The push handle of a tank on wheels stands in two sockets, one for each leg. Please design the socket; we need 6,000 a year, and one part for both sides would be welcome.

Measure from the tank's vertical axis. The tank is steel, 195 mm in outer radius, with a 1.5 mm wall. Each handle leg is an upright 18 mm tube. Its axis lies 202 mm in front of the tank's axis and 95 mm to the side. An M6 thread runs through the leg from front to back, 27.5 mm above its foot.

The handle is dropped in from above after the tank is painted, and must come off again for repair. Each leg takes 75 N, forward or back, 280 mm above its foot. The surroundings are oily and wet.

A closed tube would need a shaped end to meet the round wall. A strip bent to a U reaches the wall with two plain edges, so the socket is DC01 strip, 2 x 55 mm, welded on and painted with the tank.

Its inner radius is 9.4 mm, which leaves the 18 mm leg 0.4 mm a side for paint and easy entry. The wall curves away, so one side is 25 mm long and the other 37 mm.

An M6 screw through a 6.6 mm hole in the crown pulls the leg against it. When the handle is pushed toward the tank, the leg pivots on the socket's lower edge and the screw holds 75 × 280 / 27.5 = 764 N, or 38 MPa in an M6 thread. The two sides see about 9 MPa at the wall.

The hole is at mid-height, so the same piece turned upside down fits the other leg.

CAD program (OpenSCAD, mm):

```openscad
// Handle socket.

$fn = 96;

TANK_R = 195;
HANDLE_D = 18;
HANDLE_X = 95;
HANDLE_Y = -202;
STRAP_T = 2;
SOCKET_H = 55;
SOCKET_R = 9.4;
SOCKET_Y = HANDLE_Y - HANDLE_D / 2 + SOCKET_R;
SCREW_HOLE = 6.6;

// A U of strip about the origin, its crown toward -y; legs: the lengths on the -x and the +x side.
module strap(r, legs, height) {
    outer = r + STRAP_T;
    step = 360 / $fn;
    linear_extrude(height, center = true)
        polygon([
            [-outer, legs[0]],
            for (a = [180:step:360]) outer * [cos(a), sin(a)],
            [outer, legs[1]],
            [r, legs[1]],
            for (a = [360:-step:180]) r * [cos(a), sin(a)],
            [-r, legs[0]]
        ]);
}

// How far from the tank's middle its wall is, along a line x off centre.
function to_wall(x) = sqrt(TANK_R^2 - x^2);

SOCKET_LEGS = [
    for (x = [HANDLE_X - SOCKET_R - STRAP_T, HANDLE_X + SOCKET_R]) -SOCKET_Y - to_wall(x)
];

module screw_hole() {
    rotate([90, 0, 0])
        cylinder(d = SCREW_HOLE, h = 2 * SOCKET_R);
}

module socket() {
    difference() {
        strap(SOCKET_R, SOCKET_LEGS, SOCKET_H);
        screw_hole();
    }
}

socket();
```
